The last gear of a vacuum robot's brush drive also has to be the coupling, because the owner pulls the brush out for cleaning and pushes it back blind. Heights are from the outer back of the gear case, on the brush side.

- Driven by an acetal idler with 26 teeth, module 0.8, shift −0.3, at 18.8 mm; teeth from 5.9 to 10.4 mm.
- The wanted step from idler to brush is 26:21.
- Ball bearing 10 × 15 × 4 mm, from 1 to 5 mm. Ball bearing 4 × 7 × 2.5 mm, from 10.9 to 13.4 mm. Only their inner rings may be touched.
- The brush ends in a 4.4 mm square that reaches in to 6 mm. Its tip tapers by 9°, and the brush tilts as it comes out.
- About 1,100 rpm; up to 0.29 N m when the motor stalls.
- Grease inside, dust and hair outside. Yearly need: 100,000.

Gear, shaft and coupling are one moulding, which saves a fit that could work loose. It is PA6, which runs well against the acetal idler.

The 21 teeth have a shift of +0.3 to suit the idler's −0.3. At 0.29 N m they carry 34 N, about 27 MPa over the 4.5 mm face. A recess beside the hub keeps the wall under the teeth even.

The socket hides inside the large journal. A square of 4.55 mm measures 6.4 mm over its corners, so a 10 mm journal leaves 1.8 mm of wall there, and somewhat less at the flared mouth. The first 2.2 mm of the socket flare by 9°, which guides the square in and lets the brush tilt out. It is 8.3 mm deep.

Both journals are 0.04 mm over size and press into the inner rings. Their shoulders are only 0.4 mm high, so they touch no outer ring or seal. With a bearing on each side of the teeth, the gear can't tip under load.

CAD program (FreeCAD, mm):

```python
"""Roller socket gear. It runs in two ball bearings, and its square socket drives the roller"""

import FreeCAD as App
import Part
from FreeCAD import Vector
from math import acos, cos, degrees, pi, radians, sin, tan


def step(point, length, angle):
    """The place that lies a length from a point, at an angle from the first axis."""
    return (point[0] + length * cos(radians(angle)), point[1] + length * sin(radians(angle)))


DRAFT = 0.6
ROOT = 0.5
SHIFT, BACKLASH = 0.3, 0.12
ROLLER_CASE_H = 10.8
ROLLER_STAGES = [(0.6, 12, 44), (0.8, 12, 26), (0.8, 26, 21)]
DRIVE_BEARING, LID_BEARING = (10, 15, 4), (4, 7, 2.5)  # ball bearings 6700 and MR74: bore, outside, width
DRIVE_BEARING_Z, LID_BEARING_Z = 1, ROLLER_CASE_H + 0.1


def pocket(size, z0, z1, draft=DRAFT):
    """A drafted square pocket about z; it has its size at z0 and narrows by the draft up to z1."""
    height = z1 - z0
    a = size / 2
    b = a - height * tan(radians(draft))
    solid = Part.makeWedge(-a, 0, -a, -b, -b, a, height, a, b, b)
    solid.rotate(Vector(0, 0, 0), Vector(1, 0, 0), 90)
    solid.translate(Vector(0, 0, z0))
    return solid


def journal(d, face, shoulder, end):
    """A bearing seat with a shoulder at its root and a lead at its end."""
    way = Vector(0, 0, 1 if end > shoulder else -1)
    lead = 0.4
    collar = Part.makeCylinder(d / 2 + 0.4, abs(shoulder - face), Vector(0, 0, face), way)
    seat = Part.makeCylinder(d / 2, abs(end - shoulder) - lead, Vector(0, 0, shoulder), way)
    tip = Part.makeCone(d / 2, d / 2 - 0.3, lead, Vector(0, 0, end) - way * lead, way)
    return collar.fuse(seat).fuse(tip)


def teeth(module, count, shift=0.0, z=0.0):
    """An involute gear's outline at a height z, 20 degrees, with a tooth on the x axis."""
    pitch, pressure = module * count / 2, radians(20)
    base, tip, root = pitch * cos(pressure), pitch + module * (0.95 + shift), pitch - module * (1.25 - shift)
    involute = lambda r: tan(acos(min(base / r, 1))) - acos(min(base / r, 1))
    half = lambda r: degrees((pi / 2 + 2 * shift * tan(pressure) - BACKLASH) / count + involute(pitch) - involute(r))
    low = max(base, root) if base - root > 0.05 else root
    edges = []
    for k in range(count):
        at = lambda r, side, turn=k: Vector(*step((0, 0), r, turn * 360 / count + side * half(r)), z)
        if low > root:
            edges.append(Part.makeLine(at(root, -1), at(low, -1)))
        edges.append(Part.Arc(at(low, -1), at((low + tip) / 2, -1), at(tip, -1)).toShape())
        edges.append(Part.makeLine(at(tip, -1), at(tip, 1)))
        edges.append(Part.Arc(at(tip, 1), at((low + tip) / 2, 1), at(low, 1)).toShape())
        if low > root:
            edges.append(Part.makeLine(at(low, 1), at(root, 1)))
        edges.append(Part.makeLine(at(root, 1), at(root, -1, k + 1)))
    return Part.Face(Part.Wire(edges))


def web(module, count, hub_d, z0, z1):
    """The recess that keeps a moulded wheel's walls even."""
    rim = module * (count / 2 - 1.55) - 1.6
    floor = Vector(0, 0, z1)
    recess = Part.makeCone(rim - 0.3, rim, z0 - z1, floor)
    recess = recess.cut(Part.makeCone(hub_d / 2 + 0.3, hub_d / 2, z0 - z1, floor))
    return recess.makeFillet(ROOT, [e for e in recess.Edges if abs(e.CenterOfMass.z - z1) < 1e-3])


SQUARE = 4.4
TILT = 9  # the square and its socket taper so much, so that the roller tilts out of its tunnel
ROLLER_SPANS = ((2.0, 5.5), (5.9, 10.4))  # the two layers of gears

(large, _, wide), (small, _, narrow) = DRIVE_BEARING, LID_BEARING
bottom, top = ROLLER_SPANS[1]
module, _, count = ROLLER_STAGES[2]

gear = teeth(module, count, SHIFT, bottom).extrude(Vector(0, 0, top - bottom))
gear = gear.cut(web(module, 23, 7, top, 8))
gear = gear.fuse(journal(large + 0.04, bottom, DRIVE_BEARING_Z + wide, 0.1))
gear = gear.fuse(journal(small + 0.04, top, LID_BEARING_Z, LID_BEARING_Z + narrow - 0.1))
gear = gear.removeSplitter()

mouth = SQUARE + 0.15 + 2 * 2.2 * tan(radians(TILT))
gear = gear.cut(pocket(mouth, 0.1, 2.3, TILT))
gear = gear.cut(pocket(SQUARE + 0.15, 2.3, 8.4))

result = gear.removeSplitter()
Part.show(result)
```
